We need the piece that carries a pair of swivel casters at each end of a 600 kg warehouse robot, 800 a year. Datum is its centre, x toward the robot's end.

It rests on four 20 mm posts with M8 threads at x ±24, y ±168. The casters hang below at y ±83.5, each with four 9 mm holes at ±30 in x and ±40 in y. Each pushes up with 1.8 kN, and with 2.5 kN in an emergency stop.

On top go a sensor mount (M5 at x -35.5 and 29.5, y ±89), a computer (M4 at x 0, y ±60) or a battery tray (M5 at x -27.5, y ±20). The tray lies flat over two of the posts. At one end a board screw below x -43.5, y -153 must stay reachable. You have 10 mm of height above the posts. Indoors, dry.

The plate is a beam between posts, loaded upward by two casters. At 2.5 kN each the moment is 211 N m. Across the inner row of caster screws, 92 mm of a 108 mm wide, 7.94 mm thick plate is left: 211,000 / 967 = 218 MPa, against 235 for S235. That is close, but it only occurs in an emergency stop. The steady load gives 157 MPa.

It is laser-cut to 108 x 370 mm with R12 corners. The caster, mount, tray and computer holes are tapped straight into the plate, so nothing needs a nut. The four post screws are countersunk, because the battery tray lies flat over two of them.

A 9 mm hole at x -43.5, y -153 lets a screwdriver reach the board below. Only one end needs it and only one end carries the tray, but with every pattern in one plate the same piece fits both ends. Zinc plating is enough indoors.

CAD program (CadQuery, mm):

```python
"""Caster bridge. Carries two casters below, and a lidar mount and the computer or the battery tray above."""

import cadquery as cq

SIDES = (1, -1)  # left, right
CASTER_X = 377.5
CASTER_Y = 83.5
CASTER_HOLES = (60, 80)
BRIDGE_SIZE, BRIDGE_T, BRIDGE_POSTS = (108, 370), 7.94, (24, 168)
BATTERY_FIX = [(-350, 20), (-350, -20), (-268, 134), (-268, -BRIDGE_POSTS[1])]  # two on the caster bridge, two on bosses
MOUNT_FIX_X = (342, 407)
MOUNT_FIX_Y = 89
COMPUTER_FIX = [(CASTER_X, -60), (CASTER_X, 60)]
BOARDS = {"Power board": (-289, 223, 100, 150), "Safety board": (250, 241, 92, 122)}  # x, y, length, width
THREADS = {3: (0.5, 3.4, 5.5, 2.5), 4: (0.7, 4.5, 7, 3), 5: (0.8, 5.5, 8.5, 4), 6: (1, 6.6, 10, 5), 8: (1.25, 9, 13, 6), 10: (1.5, 11, 16, 8)}
COUNTERSINK = 2.24  # ISO 10642, times d


def corners(size, centre=(0, 0)):
    return [(centre[0] + a * size[0] / 2, centre[1] + b * size[1] / 2) for a in SIDES for b in SIDES]


BRIDGE_FIX = corners((2 * BRIDGE_POSTS[0], 2 * BRIDGE_POSTS[1]))
BOARD_HOLES = {name: corners((length - 10, width - 10), (x, y)) for name, (x, y, length, width) in BOARDS.items()}
BOARD_ACCESS = (-BOARD_HOLES["Power board"][3][0] - CASTER_X, -BOARD_HOLES["Power board"][3][1])  # in the caster bridge, over the board's screw


def bridge_threads():
    return {8: [p for side in SIDES for p in corners(CASTER_HOLES, (0, side * CASTER_Y))],
            5: [(x - CASTER_X, side * MOUNT_FIX_Y) for x in MOUNT_FIX_X for side in SIDES] + [(-x - CASTER_X, y) for x, y in BATTERY_FIX[:2]],
            4: [(x - CASTER_X, y) for x, y in COMPUTER_FIX]}


piece = (
    cq.Workplane("XY")
    .box(*BRIDGE_SIZE, BRIDGE_T, centered=(True, True, False))
    .edges("|Z").fillet(12)
    .faces(">Z").workplane(origin=(0, 0, 0))
    .pushPoints(BRIDGE_FIX).cskHole(THREADS[8][1], COUNTERSINK * 8 + 0.2, 90)
    .pushPoints([BOARD_ACCESS]).hole(THREADS[8][1])
)
for d, points in bridge_threads().items():
    piece = piece.pushPoints(points).hole(d)

result = piece
```
